- Finger pull on the side of an exchangeable gripper. Pulling it outward frees the gripper from its spindle.
- Datum: the locking plunger's axis, square to a flat pad 20 mm wide and 11 mm high.
- The plunger's 2.5 mm shank must be held firmly at the datum.
- Two 2.5 mm guide pins, 6.5 mm to each side, must be held too. They slide in the gripper and keep the pull from turning.
- At rest the latch stands 0.6 mm off the pad; it travels 2.2 mm outward.
- A spring pulls back with 4 N at rest and 8 N when open. A hasty hand may pull with 20 N.
- It must stay within the pad's outline, whose lower edge is 4 mm below the plunger's axis.
- Touched daily with bare or oily hands. 120 a year.

Fingers wear off a coat, so the latch is bare stainless 304. It is a small flat bar: laser cut, its three holes reamed, then tumbled smooth.

It measures 18 × 5 mm, which keeps it inside the pad while giving fingertips its full length to hold. The 3 mm thickness is also the length over which the plunger and pins are pressed in.

The holes are 2.48 mm for 2.5 mm pins, so all three hold by their fit alone, with no screws to work loose. Their 6.5 mm pitch puts a guide pin on each side of the pull, which keeps the latch from turning and tilting.

If 20 N is shared by both ends, the middle hole's section sees 10 × 9 × 6 / (2.52 × 3²) = 24 MPa, far below yield. Corners of R1 keep it comfortable to pull.

The part in build123d (millimetres):

```python
"""Latch."""

from build123d import *

LATCH_PITCH = 13
LATCH_PIN = 2.5
PRESS = 0.02  # holes for m6 dowel pins are reamed so much under size
UP = (0, 0, 1)
CUT = Mode.SUBTRACT


def facing(way, points):
    """Places whose z axis, the side of a screw's head, points that way."""
    return [Plane(point, z_dir=way).location for point in points]


def level(z, points, way=UP):
    return facing(way, [(x, y, z) for x, y in points])


def outline(points):
    """A polygon; a third number rounds that corner."""
    with BuildSketch() as sketch:
        Polygon(*[point[:2] for point in points], align=None)
        for x, y, radius in [point for point in points if len(point) > 2]:
            fillet(sketch.vertices().sort_by_distance((x, y, 0))[0], radius)
    face = sketch.face()
    return face if face.normal_at().Z > 0 else -face


def prism(shape, plane, start, end, mode=Mode.ADD):
    extrude(plane.offset(start) * shape, end - start, dir=plane.z_dir, mode=mode)


def pad(x, y, z, radius=0, mode=Mode.ADD):
    """A block between the limits x, y and z, its upright corners rounded."""
    corner = (radius,) if radius else ()
    prism(outline([(x[0], y[0], *corner), (x[1], y[0], *corner), (x[1], y[1], *corner), (x[0], y[1], *corner)]), Plane.XY, *z, mode)


def span(size, middle=0):
    return middle - size / 2, middle + size / 2


def disc(d, z0, z1, mode=Mode.ADD):
    with Locations((0, 0, (z0 + z1) / 2)):
        Cylinder(d / 2, z1 - z0, mode=mode)


def drill(places, d, depth):
    with Locations(*places):
        disc(d, -depth, 0, CUT)


with BuildPart() as part:
    pad(span(5), span(18), (0, 3), 1)
    drill(level(3, [(0, k * LATCH_PITCH / 2) for k in (-1, 0, 1)]), LATCH_PIN - PRESS, 3)

result = part.part
```
